Each gate ram needs a soft stop at both ends of its stroke, for the day a limit switch fails. One design should serve both ends: 8,000 a year.

At the rear, the stop sits on a fixed 25 mm stub, 4 mm long, with a flat shoulder behind it, and is struck by a flat 30 mm flange. At the front it rides on the 25 mm push rod against a shoulder and strikes the end of a plastic sleeve, about 27 to 29.5 mm across. The surrounding tube leaves a free circle of 39 mm, and up to 15 mm of length is available at each end. At the rear, metal meets metal once the flange is 11.5 mm from the shoulder; at the front, once the sleeve is 8 mm from the shoulder there.

The gate brings about 8 J, and the motor may go on pushing with 2,500 N until it is cut off. Expect grease and -20 to +50 °C.

A plain ring of polyurethane does both jobs, given the room at the rear and the stronger seats at the front that are asked for below. TPU stands grease and stays elastic in the cold, and extruded tube only has to be cut to length, so there is no mould.

The bore is 24.6 mm. It stretches by 1.6% over the 25 mm stub or rod and grips without glue. The outside is 30 mm, which covers the flange at the rear and, once squashed, the sleeve's end at the front, and leaves 4.5 mm all round for the ring to bulge. At 2,500 N the section of 232 mm² carries 11 MPa.

If the force rises evenly to 2,500 N, 8 J takes 6.4 mm of squash. On a length of 15 mm that is 43%, which is hard work for the material but rare. At the rear only 3.5 mm is free before the nut meets the screw's plain end, which is 2.9 mm too little. So the lead screw's designer is asked to start the thread 3.5 mm further back, and the drive shaft's designer to end the shaft 3.5 mm sooner. That frees 7 mm, as at the front, which is just enough for the gate alone.

But a motor that pushes with 2,500 N all the way adds 16 J over the same 6.4 mm, and a ring that soft would let metal strike metal at both ends. With a limit switch dead, nothing is sure to cut the motor off before the ring is struck. So the ring is of a stiff TPU, about 95 Shore A, meant to reach 7,500 N (32 MPa) at 6.4 mm, which takes all 24 J.

Its seats must bear 7,500 N too. The sleeve's end, with only 111 mm², would carry 68 MPa, too much for the plastic at +50 °C. The greased ring spreads to about 34 mm when squashed, so the sleeve's designer is asked for 33 mm across over the sleeve's whole length in the tube, as a wider end alone would leave the thin wall behind it too weak. The end's 283 mm² then carry 27 MPa. The shoulder there is the end of the plastic guide shoe, and its designer is asked for the same 33 mm. The designer of the front cap, which holds the sleeve, is asked to make cap and screws fit for 7,500 N. Hardness and lasting set are to be tested, above all at -20 °C.

The part in build123d (millimetres):

```python
"""Buffer."""

from build123d import *

NUT_FLANGE_D = 30
BUFFER_L, BUFFER_BORE = 15, 24.6  # cut from extruded TPU tube, about 95 Shore A
EDGE = 0.5


def turned(outline):
    """The solid of revolution about Z with this outline of (diameter, z) corners."""
    with BuildPart() as part:
        with BuildSketch(Plane.XZ):
            Polygon(*[(d / 2, z) for d, z in outline], align=None)
        revolve(axis=Axis.Z)
    return part.part


def land(d, z0, z1, start=EDGE, end=EDGE):
    """Corners of one diameter from z0 to z1, with a chamfer at either end; a bore's chamfers are negative."""
    return [(d - 2 * start, z0)] * bool(start) + [(d, z0 + abs(start)), (d, z1 - abs(end))] + [(d - 2 * end, z1)] * bool(end)


outside = NUT_FLANGE_D
bore = BUFFER_BORE
length = BUFFER_L
edge = 0

result = turned(land(outside, 0, length, edge, edge) + land(bore, 0, length, -edge, -edge)[::-1])
```
